Inner half of the folding joint in a drone's arm. Datum: x outward along the arm's axis from the hinge pin, y sideways, z up.

- Inner arm: carbon tube, 35 mm outside, ending at x = -33, with a 3.1 mm hole in each side at x = -61.
- Hinge pin: 5 x 26 mm, vertical, at y = 15. The outer arm folds toward +y and must stop at 125 degrees.
- Outer half: a tongue 14 mm thick reaching back to x = -8.8; its shoulders stand at x = 9.
- A locking sleeve surrounds the joint: M48 x 1.5 inside from x = -28 to -17, then a smooth 44.2 mm bore.
- Two 4.5 mm leads and one of 2.5 mm pass through; so must a 16 x 8 mm plug.
- Loads: 150 N upward, 339 mm out, when locked; a 200 N sideways push there when folded.
- Weight counts. Rain, grit and spray. 2,400 a year.

Nearly every interface is round about the arm's axis, so the fork is turned from 6061-T6 and then slotted.

The tube is bonded in a 35.1 mm seat 40 mm long, and an M3 screw from each side pegs it. At the tube's end, where the fork carries all of it, the moment is 150 x 0.372 = 56 N m, which puts about 18 MPa in the 41 mm barrel. The weak spot is just in front, between the collar's foot at x = -28 and the chamber's corner. There 55 N m makes 44 N per mm of girth, which also steps 3 mm outward. With the corner at x = -27 only 1.4 mm of metal would be left; if that neck took half of the bending, it would see about 200 MPa, twice what 6061-T6 endures in the long run. So the chamber starts at x = -24, which leaves 4 mm and about 60 MPa even if the neck takes all of the bending.

The front barrel is 44 mm, to guide the sleeve, behind it a collar with the M48 thread. Its end faces at x = 9 meet the tongue's shoulders and take the pressure when locked. The slot is 14.1 mm wide.

A 21 mm bore passes the plug, whose diagonal is 18 mm, and leaves 2 mm beside the pin's hole. Behind it a 39 mm chamber saves weight.

Beside the pin the barrel is cut away for folding. The cut ends in a ramp at 27.5 degrees, the folded stop. It lies about 13 mm from the pin, so the 200 N push becomes 68 N m / 0.013 m = 5.2 kN on ramp and pin.

That push sets the chamber's front end. If the chamber ran on to x = -12, the web under the ramp would be only 3 mm thick, and 4.6 kN would press inward 1.5 mm behind its middle. Over 14.5 mm of width that makes 105 MPa, and the bending adds 210 MPa even if the barrel's wall takes a third of it; 6061-T6 yields at 276 MPa. So the chamber ends at x = -16, which puts a 7 mm web squarely under the ramp: 45 MPa, and 20 MPa of bending from the 0.5 mm that the load still lies off its middle. The shorter chamber costs 12 g.

The pin bends as well: 5.2 kN x 14 mm / 8 = 9.1 N m, or 740 MPa, is too much for the unhardened ISO 2338 pin that the joint still has. Its designer is asked for a hardened stainless one of the same size, ISO 8734, which yields above 1000 MPa; the fork's hole suits it. Hardened stainless rusts more readily in the spray, so the pin goes in greased.

The part in CadQuery (millimetres):

```python
"""Hinge fork."""

from math import cos, radians, sin, tan
import cadquery as cq

TUBE_D = 35
PIVOT_Y = 15
FOLD_ANGLE = 125
PIN_D, PIN_L = 5, 26                            # still ISO 2338, unhardened; ISO 8734 in hardened stainless is asked for
FORK_PIN = PIN_D - 0.02
BARREL_D, CABLE_BORE, LIGHT_BORE, SEAT_D = 44, 21, 32, TUBE_D + 0.1
FORK_CHAMBER = (39, -24, -16)                   # diameter, from, to; it keeps clear of the collar's foot and leaves a web that carries the folded stop
LAP, TONGUE_T, KNUCKLE_R = 9, 14, 4.6
FORK_D, FORK_END, FORK_SEAT, FORK_PEG = 41, -73, -33, -61
PEG_D = 3
THREAD_D = 48
THREAD_SPAN = (-28, -18)


def profile(points):
    """The half section of a turned piece from (diameter, place along the axis)."""
    return cq.Workplane("XY").polyline([(s, d / 2) for d, s in points]).close()


def knuckle_relief(way, reach):
    """What a hinge half gives up beside the pivot so that it can fold. It reaches past the pivot toward way; its ramp is the folded stop."""
    slope = tan(radians(180 - FOLD_ANGLE) / 2)
    foot = (-way * KNUCKLE_R / slope, KNUCKLE_R)
    return (
        cq.Workplane("XY", origin=(0, PIVOT_Y, 0))
        .moveTo(way * (reach - KNUCKLE_R), KNUCKLE_R)
        .threePointArc((way * (reach - KNUCKLE_R * (1 - cos(radians(45)))), KNUCKLE_R * sin(radians(45))), (way * reach, 0))
        .lineTo(way * reach, -5)
        .lineTo(way * (reach + 10), -5)
        .lineTo(way * (reach + 10), 16)
        .lineTo(-way * 8.5 / slope, 16)
        .lineTo(-way * 8.5 / slope, 8.5)
        .lineTo(*foot)
        .close()
        .extrude(BARREL_D / 2, both=True)
        .moveTo(foot[0] + way * 1, foot[1] + 4)
        .circle(4.3)  # run-out for the cutter
        .extrude(BARREL_D / 2, both=True)
    )


FORK_OUTSIDE = [(FORK_D - 1, FORK_END), (FORK_D, FORK_END + 0.5), (FORK_D, THREAD_SPAN[0]), (THREAD_D - 2, THREAD_SPAN[0]), (THREAD_D, THREAD_SPAN[0] + 1),
                (THREAD_D, THREAD_SPAN[1] - 1), (THREAD_D - 2, THREAD_SPAN[1]), (BARREL_D, THREAD_SPAN[1]), (BARREL_D, LAP - 0.5), (BARREL_D - 1, LAP)]
FORK_INSIDE = [(SEAT_D + 1, FORK_END), (SEAT_D, FORK_END + 0.5), (SEAT_D, FORK_SEAT), (LIGHT_BORE, FORK_SEAT), (LIGHT_BORE, FORK_CHAMBER[2]), (CABLE_BORE + 2, FORK_CHAMBER[2]),
               (CABLE_BORE, FORK_CHAMBER[2] + 1), (CABLE_BORE, LAP)]
PIN_SPOT, FORK_SLOT = 6, TONGUE_T + 0.1


def chamber(d, start, end):
    return cq.Workplane("YZ", origin=(start, 0, 0)).circle(d / 2).extrude(end - start)


pin_hole = cq.Workplane("XY").center(0, PIVOT_Y).circle(FORK_PIN / 2).extrude(BARREL_D / 2, both=True)
pin_spot = cq.Workplane("XY", origin=(0, PIVOT_Y, PIN_L / 2)).circle(PIN_SPOT / 2).extrude(10)
peg_hole = cq.Workplane("XZ").center(FORK_PEG, 0).circle(PEG_D / 2).extrude(FORK_D / 2, both=True)

fork = (
    profile(FORK_OUTSIDE + FORK_INSIDE[::-1])
    .revolve(360, (0, 0, 0), (1, 0, 0))
    .cut(chamber(*FORK_CHAMBER))
    .cut(cq.Workplane("XY").box(2 * LAP, BARREL_D + 2, FORK_SLOT))
    .cut(knuckle_relief(1, LAP))
    .cut(pin_hole)
    .cut(pin_spot)
    .cut(peg_hole)
)

result = fork
```
